Needed: the stiff sole inside a running robot's canvas shoe, 200 a year. It spreads the ankle's load over the rubber.

Origin: on the insole, straight under the ankle; y to the heel, x across.

- Shoe: the flat insole reaches from y = -114 to 48. Its half width is 29 mm at y = -65 and 23 at y = -9. The plate is cemented to it, so nothing may stand out below.
- Ankle mount on top, 19 mm wide, from y = -18 to 21.5: two M4 threads at (0, ±7).
- Heel bracket behind it: two M4 threads at (±9.5, 26).
- Toe filler: two M3 threads at (0, -45) and (0, -80).
- All screws come from below.
- Load: 319 N from the ground, acting up to 63 mm ahead of the ankle.
- Dust and some damp.

The worst bending is where the ankle mount ends, at y = -18. There the moment is 319 N x 45 mm = 14.4 N m, and the plate is about 46 mm wide. At 4 mm thick the section is 123 mm³, which gives about 117 MPa. 7075 bears that with a wide margin for bad landings.

The screw heads also call for 4 mm. A sunk M4 head goes 2.2 mm deep, so a 3 mm plate would keep only 0.8 mm under it.

The outline follows the insole with 0.3 mm of play all round, so the shoe can't shift on the plate and the cement has the whole area. It is about 161 mm long. All six holes are countersunk from below, and the underside stays flat.

A flat part with a free outline is laser work. The holes are then drilled and countersunk in a jig. The plate is symmetrical, so one part serves both feet. Tumbling takes the sharp edges off before anodising.

CAD program (CadQuery, mm):

```python
"""Foot plate."""

import cadquery as cq

BOTH = (1, -1)
CLEARANCE = {2: 2.4, 2.5: 2.9, 3: 3.4, 4: 4.5, 5: 5.5}
SUNK_HEAD = 2.24  # ISO 10642 head, in diameters
HEEL_Y = 26
HEEL_SCREW = 9.5
FOOT_T = 4
YOKE_SCREW = 7
CANVAS = 2
SOLE = (-118, 52, 33, 27)  # toe, heel, half widths at the ball and the heel
FOOT_INSET = 2 * CANVAS + 0.3  # the plate fills the sole
INSTEP_SCREWS = [(0, -45), (0, -80)]
UNDERSIDE = cq.Plane(origin=(0, 0, 0), xDir=(-1, 0, 0), normal=(0, 0, -1))

FOOT_SCREWS = [(0, s * YOKE_SCREW) for s in BOTH] + [(s * HEEL_SCREW, HEEL_Y) for s in BOTH]


def footprint(z, row, inset=0):
    toe, heel, ball, back = row[0] + inset, row[1] - inset, row[2] - inset, row[3] - inset
    length = heel - toe
    side = [(0.7 * ball, toe + 0.08 * length), (ball, toe + 0.3 * length), (back, toe + 0.65 * length), (0.85 * back, toe + 0.91 * length)]
    points = [(0, heel), *[(-x, y) for x, y in side[::-1]], (0, toe), *side]
    return cq.Workplane("XY", origin=(0, 0, z)).spline(points, periodic=True, makeWire=True)


plate = (
    footprint(0, SOLE, FOOT_INSET)
    .extrude(FOOT_T)
    .copyWorkplane(cq.Workplane(UNDERSIDE))
    .pushPoints(INSTEP_SCREWS)
    .cskHole(CLEARANCE[3], SUNK_HEAD * 3, 90)
    .pushPoints(FOOT_SCREWS)
    .cskHole(CLEARANCE[4], SUNK_HEAD * 4, 90)
)

result = plate
```
